- Purpose: raises a tray guide rail above the support that carries it.
- Datum: conveyor's middle line, middle of the support, top of the belts.
- Support: an upright plate's edge at z = -5, from y = 82 to 90, with M4 threads at x = ±16, y = 86.
- Rail: underside at z = 3, from y = 75.4 to 90.4, with 4.5 mm holes over the same threads.
- The belt's slide channel reaches out to y = 79.5 and up to z = -1.5. Keep clear of it.
- A tray of at most 0.7 kg rubs along the rail, so the side load stays under 7 N.
- Quantity: 720 a year.

The gap from z = -5 to z = 3 makes the block 8 mm high. I saw it from 6061-T6 bar, 56 mm long and 12 mm wide, and drill it in a jig. Nothing needs milling.

Its inner face lies at y = 82, level with the support's, which keeps 2.5 mm from the belt channel. The remaining width goes outward, to y = 94, where nothing is in the way.

Two 4.5 mm holes at ±16 mm line up with rail and support, so one pair of long M4 screws clamps all three and the block has no threads of its own. A side load of 7 N at the rail is trivial for that clamp. The block is there for height alone, and bar stock does that most cheaply at 720 a year.

CAD program (OpenSCAD, mm):

```openscad
// Guide block.
//
// The origin is midway between the screws on the support's edge, at the brief's y = 86 and z = -5; y runs inward, to the conveyor's middle.

$fn = 96;

SIDE_T = 8;
SUPPORT_W = 56;
SUPPORT_SCREW = 16;
GUIDE_BLOCK_H = 8;
CLEAR = 4.5;  // M4 clearance
eps = 0.01;

difference() {
    translate([-SUPPORT_W / 2, -8, 0])
        cube([SUPPORT_W, 8 + SIDE_T / 2, GUIDE_BLOCK_H]);

    for (x = [-SUPPORT_SCREW, SUPPORT_SCREW])
        translate([x, 0, -eps])
            cylinder(d = CLEAR, h = GUIDE_BLOCK_H + 2 * eps);
}
```
